The 10 litre tank of a spraying drone is a hollow HDPE moulding with a 3 mm wall, and it needs a threaded mouth for filling. The mouth is fixed to a flat top, 68 mm wide, for good and without leaks. Crews fill through it with a 40 mm spout. A bought cap closes it: M60 x 3 inside, 72 mm across, with a flat gasket of 60 x 48 mm under its lid and a skirt that reaches 18 mm below the mouth's rim. Pesticides wet it, and the cap comes off at every refill. 300 a year.

Only the same plastic welds soundly to the tank, so the neck is HDPE. At 300 a year it is turned from stock, which needs no mould, and spin-welded on.

A 54 mm spigot, as deep as the tank's wall, centres it in the hole. The flange is 68 mm across, the full width of the flat, to give the weld its area, and 3 mm thick.

The 48 mm bore passes the spout with 4 mm to spare all round and matches the gasket's inside. The rim stands 22 mm above the tank, so the cap's skirt stops 1 mm above the flange and the gasket closes first. The M60 x 3 thread is about 11 mm long, over three turns. Below it the neck is relieved to 55.8 mm, so the thread runs out freely, and the wall there is still 3.9 mm.

The model, in FreeCAD:

```python
"""Filler neck."""

import FreeCAD as App
import Part
from FreeCAD import Vector

TANK_WALL = 3
FILLER_NECK = dict(thread=60, pitch=3, length=22, flange=68, spigot=54, bore=48)
NECK_FLANGE_T = 3


def turned(*outline):
    """A body of revolution about z from (radius, z) corners."""
    points = [Vector(r, 0, z) for r, z in outline]
    profile = Part.Face(Part.makePolygon(points + points[:1]))
    return profile.revolve(Vector(0, 0, 0), Vector(0, 0, 1), 360)


def tank_neck(thread, pitch, length, flange, spigot, bore):
    """A threaded neck that is spin-welded on by its flange."""
    r, relief = thread / 2, thread / 2 - 0.7 * pitch
    return turned((bore / 2, -TANK_WALL), (spigot / 2, -TANK_WALL), (spigot / 2, 0), (flange / 2, 0), (flange / 2, NECK_FLANGE_T), (relief, NECK_FLANGE_T), (relief, NECK_FLANGE_T + 2 * pitch),
                  (r, NECK_FLANGE_T + 2 * pitch), (r, length - 0.7 * pitch), (relief, length), (bore / 2, length))


result = tank_neck(**FILLER_NECK)
Part.show(result)
```
